Your part is the last gear of a robot's wheel drive. It turns the wheel's shaft and steadies that shaft's inner end. At stall it passes 0.85 N m, with about 30 N sideways at the lid; normal speed is 80 rpm, in grease.

All heights are from the motor's seat, on the shaft's axis. The steel shaft has a collar whose face is at 1.2 mm, and from there a hexagon 5.0 across flats up to 8.6, with its corners chamfered off above 7.9. The case floor is at 2.8 with a 9.95 mm bore through it. The lid has a boss 14 mm across that comes down to 11.5, with a 10.1 mm bore up to 17. The case wall is 20 mm from the axis.

The driving pinion is acetal: module 0.8, 12 teeth, shift +0.4, from 2.9 to 9.3 high, 23.6 mm away. In one piece with it is a larger wheel, which hangs over your gear: its underside is at 9.3, and its teeth pass 8.2 mm from the shaft's axis. The stage reduces by 47/12. We cannot cut gears. Two per robot, 400,000 a year.

The stage's ratio and centre distance call for 47 teeth of module 0.8 with a shift of −0.4. They reach 19.3 mm from the axis, inside the wall. I mould the gear in nylon 6 to pair with the acetal pinion.

At stall the teeth carry 0.85 / 0.0188 = 45 N over a 5.7 mm face. The hexagon is the harder case: it bears near its corners, with about 850 / (2 × 1.44² × 6.3) = 33 MPa once the lead-in and the shaft's chamfer are taken off. So the socket runs the whole length of the shaft's hexagon, and is 0.04 tight so that it doesn't rattle on reversal.

A 9.4 mm hub dips through the floor's bore to sit on the collar. On the other side a 10 mm journal runs in the lid up to 16.5; it is hollow, which keeps its wall near 1.8 mm. The rim is cored to a 2 mm web. The gate is on the journal's free end, where nothing rubs.

CAD program (CadQuery, mm):

```python
"""Wheel gear."""

import math
import cadquery as cq

DRAFT, DEEP_DRAFT = 1, 0.6  # degrees: on walls to 20 deep, and on deeper ones and the journal
PRESS = 0.04
LEAD_IN = 0.4  # chamfer on bores, sockets and spigots that are fitted by machine
WHEEL_GEAR = (0.8, 47, -0.4)
BACKLASH = 0.16  # modules
LID_TOP = 17
OUTPUT_LEVELS = (3.2, 8.9)
SHAFT_D = 6
SHAFT_HEX = 5
SHAFT_LEVELS = (-15.2, -10.2, 1.2, 8.6)
BUSH_D = 10


def polar(r, angle):
    return r * math.cos(math.radians(angle)), r * math.sin(math.radians(angle))


def level(z):
    return cq.Workplane("XY", origin=(0, 0, z))


def hexagon(across_flats, z):
    return level(z).polygon(6, 2 * across_flats / math.sqrt(3))


def teeth(gear, z0, z1):
    """Involute teeth of 20 degrees, the first one on +x."""
    module, count, shift = gear
    pitch = module * count / 2
    base, tip, root = pitch * math.cos(math.radians(20)), pitch + module * (1 + shift), pitch - module * (1.25 - shift)

    def involute(r):
        a = math.acos(min(base / r, 1))
        return math.tan(a) - a

    def half(r):
        thickness = math.pi / 2 + 2 * shift * math.tan(math.radians(20)) - BACKLASH / 2
        return math.degrees(thickness / count + involute(pitch) - involute(r))

    foot = max(root, base)
    mid = foot + 0.45 * (tip - foot)
    profile = level(z0)
    for k in range(count):
        def on(r, side):
            return polar(r, 360 * k / count + side * half(r))

        start = on(root, -1)
        profile = profile.lineTo(*start) if k else profile.moveTo(*start)
        if foot > root:
            profile = profile.lineTo(*on(foot, -1))
        profile = (
            profile.threePointArc(on(mid, -1), on(tip, -1))
            .lineTo(*on(tip, 1))
            .threePointArc(on(mid, 1), on(foot, 1))
        )
        if foot > root:
            profile = profile.lineTo(*on(root, 1))
    return profile.close().extrude(z1 - z0)


def cored(wheel, gear, hub, z0, z1):
    """Cores a wheel from both sides, between its hub and its rim, down to a web."""
    rim = gear[0] * (gear[1] - 2.5 + 2 * gear[2]) - 3.4
    middle = (z0 + z1) / 2
    for face, web in ((z0, middle - 1), (z1, middle + 1)):
        wheel = wheel.cut(level(face).circle(rim / 2).circle(hub / 2).extrude(web - face))
    return wheel


under, over = OUTPUT_LEVELS
bottom, seat = SHAFT_LEVELS[2:]
socket = SHAFT_HEX - PRESS

gear = cored(teeth(WHEEL_GEAR, under, over), WHEEL_GEAR, BUSH_D, under, over)
gear = gear.union(level(bottom).circle((BUSH_D - 0.6) / 2).extrude(under - bottom))
gear = gear.union(level(over).circle(BUSH_D / 2).extrude(LID_TOP - 0.5 - over, taper=DEEP_DRAFT))  # journal in the lid
gear = gear.cut(level(LID_TOP).circle((SHAFT_D + 0.4) / 2).extrude(seat - LID_TOP, taper=DRAFT))
gear = gear.cut(hexagon(socket, bottom).extrude(seat - bottom))
gear = gear.cut(hexagon(socket + 2 * LEAD_IN, bottom).extrude(LEAD_IN, taper=45))

result = gear
```
